- Base of a lift that lowers a camera 100 mm out of a drone. It carries rail and motor and stops the travel.
- Datum: the middle of the rail's seat; x forward, y right, z up.
- Behind it is a 4 mm plywood bulkhead.
- Rail: 12 mm wide, 128 mm long, upright, with five M4 threads in its back at 25 mm pitch.
- Carriage: 34.7 mm long; it lies 3 to 13 mm ahead of the seat. A bracket moves on its front face.
- Stepper: 28 mm square, 22 mm pilot, four M2.5 on a 23 mm square. Its shaft points up at x = 27, y = 44, and its top face is at z = −38.65.
- Camera: 92 mm across, hung on rubber from the bracket, with its axis upright at x = 81, y = 0. It passes close by the stepper's mount, and sways.
- Two 6 mm end switches pass through at y = −20, z = ±50.
- The screw drives with up to 55 N. Launch presses the camera aft with 80 N.
- −20 to +50 °C, damp; 100 a year.

Rail seat, motor shelf and end stops must keep their places to each other, so they are one piece of sheet: 3 mm 5052-H32, laser-cut and bent three times to a 3 mm inside radius.

The upper and lower ends are bent forward as stops, 134.7 mm apart inside. Less the 34.7 mm carriage, that leaves 100 mm as drawn; bending can shift it by about 0.5 mm either way. They end 1 mm short of the moving bracket. At 55 N, a stop 30 mm wide sees about 15 MPa.

The third flange holds the stepper from above, with a 22.3 mm pilot hole and four 2.9 mm holes. Thrust 27 mm out gives 55 × 27 / 48 mm³ = 31 MPa, far below yield. Its free corners are rounded to 6 mm.

Five 4.5 mm holes let the rail's screws clamp bulkhead, plate and rail together. A tab on the left takes the switches in 6.1 mm holes.

CAD program (OpenSCAD, mm):

```openscad
/*
Lift plate.

The constants count from the drone's nose: x aft, y right, z up. The finished plate has x up, y right and z forward,
with the middle of the rail's seat at (-102.35, 0, 3).
*/

$fn = 96;

function about(middle, size) = [middle - size / 2, middle + size / 2];

// clearance holes
CLEAR_2_5 = 2.9;
CLEAR_4 = 4.5;
SLIP = 0.1;
PLATE = 3;
LIFT_F = 760;
LIFT = 100;
RAIL_PITCH = 25;
CARRIAGE = [13, 27, 34.7];
CARRIAGE_TOP = -35;
// NEMA 11
STEPPER_AT = [730, 44];
STEPPER_Z = -141;
STEPPER_W = 28;
STEPPER_PITCH = 23;
STEPPER_PILOT = 22;
LIMIT_Y = -20;
LIMIT_D = 6;
RAIL_X = LIFT_F - PLATE;
LEG_X = RAIL_X - CARRIAGE[0];
CARRIAGE_Z = CARRIAGE_TOP - CARRIAGE[2] / 2;
RAIL_Z = CARRIAGE_Z - LIFT / 2;
RAIL_SCREW_Z = [for (k = [-2:2]) RAIL_Z + k * RAIL_PITCH];
LIMIT_Z = [CARRIAGE_Z, CARRIAGE_Z - LIFT];
STEPPER_HOLES = [for (x = about(STEPPER_AT[0], STEPPER_PITCH), y = about(STEPPER_AT[1], STEPPER_PITCH)) [x, y]];
FAR = 2000;
K_FACTOR = 0.38;  // sheet is bent to a radius of one thickness
eps = 0.01;

// The length of blank in a right-angle bend.
function allowance(thickness) = PI / 2 * thickness * (1 + K_FACTOR);

// In the blank, x runs up the aircraft. The end flanges stop the carriage, the third carries the stepper.
top = CARRIAGE_TOP - PLATE;
bottom = CARRIAGE_TOP - CARRIAGE[2] - LIFT + PLATE;
shelf = STEPPER_Z + 2 * PLATE;
reach = allowance(PLATE) + RAIL_X - PLATE;
stop = reach - LEG_X - 1;
stop_y = [-15, 15];
shelf_y = about(STEPPER_AT[1], STEPPER_W + 4);

// A bend is [x where it starts, its two y, the way along x to its flange].
BENDS = [[shelf, shelf_y, -1], [top, stop_y, 1], [bottom, stop_y, -1]];


// A rounded rectangle between two x and two y.
module panel(xs, ys, radius) {
    translate([xs[0] + radius, ys[0] + radius])
        offset(r = radius)
            square([xs[1] - xs[0] - 2 * radius, ys[1] - ys[0] - 2 * radius]);
}

module discs(d, centres) {
    for (c = centres) translate(c) circle(d = d);
}

module lift_plate_blank() {
    difference() {
        union() {
            panel([bottom - stop, top + stop], stop_y, 2);
            panel([bottom + 1, top - 5], [LIMIT_Y - 7, 0], 3);
            panel([shelf + 1, shelf + 26], [0, shelf_y[1]], 3);
            panel([shelf - reach + STEPPER_AT[0] - STEPPER_W / 2 - 2, shelf + 10], shelf_y, 6);  // the camera sways past its corner
        }
        discs(CLEAR_4, [for (z = RAIL_SCREW_Z) [z, 0]]);
        discs(LIMIT_D + SLIP, [for (z = LIMIT_Z) [z, LIMIT_Y]]);
        discs(STEPPER_PILOT + 0.3, [[shelf - reach + STEPPER_AT[0], STEPPER_AT[1]]]);
        discs(CLEAR_2_5, [for (p = STEPPER_HOLES) [shelf - reach + p[0], p[1]]]);
    }
}

// The side view of a bend, with a short tab into the sheet at each end.
module bend_profile(thickness) {
    steps = 24;
    hinge = 2 * thickness;
    outer = [for (i = [0:steps]) let (a = 90 * i / steps)
        [2 * thickness * sin(a), hinge - 2 * thickness * cos(a)]];
    inner = [for (i = [steps:-1:0]) let (a = 90 * i / steps)
        [thickness * sin(a), hinge - thickness * cos(a)]];
    polygon(concat(
        [[-eps, 0]], outer,
        [[2 * thickness, hinge + eps], [thickness, hinge + eps]], inner,
        [[-eps, thickness]]
    ));
}

// The blank from a bend's start, with its flange along +x.
module from_bend(start, way) {
    mirror([way < 0 ? 1 : 0, 0, 0]) translate([-start, 0, 0]) children();
}

module to_bend(start, way) {
    translate([start, 0, 0]) mirror([way < 0 ? 1 : 0, 0, 0]) children();
}

// Sheet from its blank.
module fold(thickness, bends) {
    linear_extrude(thickness)
        difference() {
            lift_plate_blank();
            for (b = bends)
                to_bend(b[0], b[2])
                    translate([0, b[1][0] - 1])
                        square([FAR, b[1][1] - b[1][0] + 2]);
        }

    for (b = bends) {
        ys = b[1];
        width = ys[1] - ys[0];
        to_bend(b[0], b[2]) {
            translate([0, ys[1], 0])
                rotate([90, 0, 0])
                    linear_extrude(width) bend_profile(thickness);

            translate([2 * thickness, 0, 2 * thickness])
                rotate([0, -90, 0])
                    linear_extrude(thickness)
                        translate([-allowance(thickness), 0])
                            intersection() {
                                from_bend(b[0], b[2]) lift_plate_blank();
                                translate([allowance(thickness), ys[0] - 1])
                                    square([FAR, width + 2]);
                            }
        }
    }
}

fold(PLATE, BENDS);
```
